A bundle of cables and one air hose, 18 mm thick in all, reaches a robot's wrist and must be held just before it splits to a rotary union and a motor. Design the support it is tied to.

Measure from the centre of a flat machined pad, 76 mm across, on top of the wrist. The union's flange begins 23 mm in front of that centre. The bundle comes from behind, in line with the union. It should be gripped 45 mm behind the centre, with its middle 55 mm above the pad. Take 100 N of pull in any direction as the wrist swings. Indoor dust, 300 pieces a year, and the bundle must come off for service.

This is a small step-shaped bracket, so I laser-cut it from 4 mm S235 sheet and bend it twice. A milled block would cost more and do nothing better.

The foot lies on the pad and ends 12 mm in front of its centre, 11 short of the union. Two M6 screws, 36 mm apart across the bundle, stop it twisting. The upright lifts the tongue so that its top is 46 mm above the pad. An 18 mm bundle lying on it then has its middle at 55.

The tongue has two 10 mm eyes, 26 mm apart, at the gripping point. A cable tie goes down one and up the other, and is cut for service. The bracket is 54 mm wide, which leaves metal outside both eyes and screws. The bundle's middle is 45 mm behind the screws and 53 mm above the foot's mid-plane, so 69.5 mm away in a straight line. The worst 100 N pull runs forward and up, square to that line, and bends the foot at its screw holes to 6,950 / 109 = 64 MPa. S235 yields at 235.

CAD program (build123d, mm):

```python
"""Wrist clamp. The pad's centre lies at (200, 0, 0); x runs forward, to the union, and z up."""

import math
from collections import namedtuple
from build123d import *

def polar(r, angle, about=(0, 0)):
    return about[0] + r * math.cos(math.radians(angle)), about[1] + r * math.sin(math.radians(angle))


def ring(count, r, start=0, about=(0, 0)):
    return [polar(r, start + 360 * k / count, about) for k in range(count)]


Thread = namedtuple("Thread", "pitch core clear head key sink")
M = {3: Thread(0.5, 2.5, 3.4, 5.5, 2.5, 6.5), 4: Thread(0.7, 3.3, 4.5, 7, 3, 8), 6: Thread(1, 5, 6.6, 10, 5, 11), 8: Thread(1.25, 6.8, 9, 13, 6, 15),
     10: Thread(1.5, 8.5, 11, 16, 8, 18), 12: Thread(1.75, 10.2, 13.5, 18, 10, 20), 16: Thread(2, 14, 17.5, 24, 14, 26), 20: Thread(2.5, 17.5, 22, 30, 17, 33),
     24: Thread(3, 21, 26, 36, 19, 40)}
TIE_EYE, TIE_EYES, TIE_IN = 10, (-13, 13), 15  # a cable tie is threaded through two eyes, this far from the tongue's end
WRIST_PAD = (200, 0)
WRIST_BRACKET = ring(2, 18, 90, WRIST_PAD)


def side(y):
    """Sketch plane at y, drawn in (x, z)."""
    return Plane.XZ.offset(-y)


def level(z):
    return Plane.XY.offset(z)


def corners(points):
    """The circles in the corners of an anticlockwise polygon of (x, y, radius)."""
    circles = []
    for before, (x, y, r), after in zip(points[-1:] + points[:-1], points, points[1:] + points[:1]):
        a, b = (Vector(before[:2]) - Vector(x, y)).normalized(), (Vector(after[:2]) - Vector(x, y)).normalized()
        centre = Vector(x, y) + (a + b) * (r / abs(a.cross(b).Z))
        circles.append((centre.X, centre.Y, math.copysign(r, b.cross(a).Z)))
    return circles


def tangent(a, b):
    """The angle of the outward normal of a belt that runs from circle a to circle b."""
    return math.degrees(math.atan2(b[1] - a[1], b[0] - a[0]) - math.acos((a[2] - b[2]) / math.dist(a[:2], b[:2])))


def outline(circles, inset=0):
    """The face inside a belt that runs anticlockwise round circles (x, y, r), drawn in by inset."""
    circles = [(x, y, r and r - inset) for x, y, r in circles]
    if len(circles) == 1:
        return Face(Wire.make_circle(circles[0][2], Plane((*circles[0][:2], 0))))
    pairs = list(zip(circles, circles[1:] + circles[:1]))
    normals = [tangent(a, b) for a, b in pairs]
    edges = []
    for (a, b), arrive, leave in zip(pairs, normals[-1:] + normals[:-1], normals):
        turn = (leave - arrive) % 360 if a[2] > 0 else -((arrive - leave) % 360)
        if a[2]:
            edges.append(Edge.make_three_point_arc(*(polar(a[2], arrive + turn * k / 2, a) for k in range(3))))
        edges.append(Edge.make_line(polar(a[2], leave, a), polar(b[2], leave, b)))
    return Face(Wire(edges))


def prism(circles, plane, length, edge=0, inset=0):
    """An outline extruded from a plane, with both rims rounded."""
    solid = Solid.extrude(plane * outline(circles, inset), plane.z_dir * length)
    return solid.fillet(edge, [e for f in solid.faces().filter_by(plane) for e in f.edges()]) if edge else solid


def rounds(plane, points, d, length, mode=Mode.ADD):
    """Cylinders from a plane; a negative length runs against its normal."""
    add([Solid.make_cylinder(d / 2, abs(length), Plane(plane.from_local_coords(p), z_dir=plane.z_dir * length)) for p in points], mode=mode)


def drill(plane, points, d, depth):
    rounds(plane, points, d, depth, Mode.SUBTRACT)


def strip(path, t, plane, width):
    """Sheet of thickness t on the left of a path, bent to an inner radius of t."""
    lefts = [Vector(b[1] - a[1], a[0] - b[0]).normalized() * -1 for a, b in zip(path, path[1:])]
    one, other = [], []
    for (x, y), a, b in zip(path, lefts[:1] + lefts, lefts + lefts[-1:]):
        turn, far = round(a.cross(b).Z, 6), Vector(x, y) + (a + b) * (t / (1 + a.dot(b)))
        one.append((x, y, turn and (2 * t if turn > 0 else t)))
        other.insert(0, (far.X, far.Y, turn and (t if turn > 0 else 2 * t)))
    add(prism(corners(one + other), plane.offset(-width / 2), width))


WRIST_CLAMP, CLAMP_W, CLAMP_T = [(140, 42), (180, 42), (180, 0), (212, 0)], 54, 4
CLAMP_EYES = [(WRIST_CLAMP[0][0] + TIE_IN, y) for y in TIE_EYES]

with BuildPart() as clamp:
    strip(WRIST_CLAMP, CLAMP_T, side(0), CLAMP_W)
    drill(Plane.XY, WRIST_BRACKET, M[6].clear, CLAMP_T)
    drill(level(WRIST_CLAMP[0][1]), CLAMP_EYES, TIE_EYE, CLAMP_T)

result = clamp.part
```
